This piece joins the column of a mobile X-ray unit to its base; 200 are needed a year. Measured back from the column's front face and sideways from its centre line, the column is an 80 mm square tube with a 4 mm wall, and the pad below has M8 threads 10 mm ahead of the face at ±28 mm, and 62 mm behind it at ±54 mm. A spring guide of 69 mm diameter stands on the pad at 40 mm, and parts up to 70.4 mm square go up into the column from below. The cabinet's front sheet crosses at the column's face with a notch 98 mm wide, and a cross member begins at 81 mm. The head and arm pull the column forward with about 320 N m.

The foot has to spread the column's moment to four screws and still leave the tube open from below. It is laser-cut from 7.94 mm S235 plate and welded to the column.

The opening is 72 mm wide, like the tube's bore, and starts 4 mm behind the face. It runs out at the rear: the plate must end at 80 mm, so closing it would leave a strip only 4 mm wide. Three walls of the tube therefore land on plate.

The front is 90 mm wide to pass the cabinet's notch. From 44 mm back it widens to 132 mm for the rear screws. These lie 84 mm behind the front edge, so each takes 320 / (2 x 0.084) = 1.9 kN. That force acts 14 mm outside the tube, on plate 36 mm wide: about 70 MPa. The holes are 9 mm, which leaves the M8 screws some play for squaring up the column.

The part in CadQuery (millimetres):

```python
"""Column foot."""

import cadquery as cq

SIDES = (-1, 1)  # near, far
PL8 = 7.94
COLUMN = 80
COLUMN_WALL = 4
FOOT_BOLTS = [(x, s * y) for x, y in ((-10, 28), (62, 54)) for s in SIDES]


def foot_plan():
    return [(x, s * y) for s in SIDES for x, y in [(-22, 45), (44, 45), (44, 66), (COLUMN, 66)][::-s]]


column = (
    cq.Workplane("XY")
    .center(COLUMN_WALL + COLUMN, 0)
    .rect(2 * COLUMN, COLUMN - 2 * COLUMN_WALL)
    .extrude(PL8)
    .edges("|Z")
    .fillet(COLUMN_WALL)
)

foot = (
    cq.Workplane("XY")
    .polyline(foot_plan())
    .close()
    .extrude(PL8)
    .edges("|Z")
    .fillet(5)
    .cut(column)
    .faces(">Z")
    .workplane(origin=(0, 0, 0))
    .pushPoints(FOOT_BOLTS)
    .hole(9)
)

result = foot
```
